Vacuum that holds a wafer, air that frees it and deionised water that flushes the chuck all reach a grinder's chuck by one line, and this block joins them, with a pressure sensor on the common passage. It sits on an upright plate with two M4 threads, one 18 mm left and 12 mm below the block's middle and the other opposite, and has 21 mm of room above and below that middle; the chuck's line leaves by a G1/4 elbow, 18 mm across its hexagon, whose seat is 55 mm right of the middle so that the hose drops through a hole in the plate. The three supplies come by G1/4 fittings up to 17 mm across flats, with hoses of up to 7 mm bore, and the sensor has a G1/8 thread; pressure runs from −0.9 bar to 4 bar if a regulator fails, and 40 blocks are needed a year.

One straight passage does the joining. A 10 mm bore runs lengthwise through a block of 110 × 36 × 30 mm, wider than the hoses' 7 mm, so it doesn't throttle the suction. The chuck's elbow closes one end, and the sensor's G1/8 hole breaks into the other, so no cross drilling needs a plug.

The three supplies enter from the front, 35 mm apart, which leaves room for a spanner between the fittings. Their core holes reach the bore's axis. The bore lies 13 mm over the plate, so the elbow's hexagon, 10.4 mm to its corners, turns clear of it.

Two through holes for M4 lie on a diagonal and leave 4.7 mm of wall to the bore. At 4 bar that wall sees about 0.4 × 5 / 4.7 = 0.4 MPa, which acetal bears easily. It also doesn't corrode in deionised water and needs no coating. At 40 a year the block is milled, drilled and tapped from solid.

The part in OpenSCAD (millimetres):

```openscad
// Chuck manifold, drawn lying on its back: the origin is the middle of the face
// that sits on the plate, x points right, y up the plate and z out to the front.

$fn = 96;

VACUUM_BORE = 10;
MANIFOLD = [110, 36, 30];
MANIFOLD_HOLES = [[-18, -12], [18, 12]];
MANIFOLD_PORTS = [-35, 0, 35];
CLEAR_M4 = 4.5;  // ISO 273
G18 = [9.728, 0.907];  // major diameter, pitch
G14 = [13.157, 1.337];
eps = 0.01;

length = MANIFOLD[0];
high = MANIFOLD[2];

// Hole down from the origin; a blind one ends in the drill's point.
module drilled(diameter, depth, point = false) {
    tip = point ? 0.3 * diameter : 0;
    rotate_extrude()
        polygon([
            [0, -depth - tip],
            [diameter / 2, -depth],
            [diameter / 2, eps],
            [0, eps]
        ]);
}

// Blind thread; the core hole goes three pitches deeper, or on to core_depth.
module tapped(thread, depth, core_depth = undef) {
    major = thread[0];
    pitch = thread[1];
    core = round(10 * (major - pitch)) / 10;  // tap drill
    drilled(major, depth);
    drilled(core, is_undef(core_depth) ? depth + 3 * pitch : core_depth, point = true);
}

// vacuum, air and water meet here and go on to the rotary joint
difference() {
    translate([-length / 2, -MANIFOLD[1] / 2, 0])
        cube(MANIFOLD);

    translate([length / 2, 0, high / 2 - 2])
        rotate([0, 90, 0]) {
            drilled(VACUUM_BORE, length - 12, point = true);
            tapped(G14, 9);
        }

    // for the pressure sensor
    translate([-length / 2, 0, high / 2 - 2])
        rotate([0, -90, 0])
            tapped(G18, 9, 14);

    for (x = MANIFOLD_PORTS)
        translate([x, 0, high])
            tapped(G14, 9, high / 2 + 2);

    for (p = MANIFOLD_HOLES)
        translate([p[0], p[1], high])
            drilled(CLEAR_M4, high + eps);
}
```
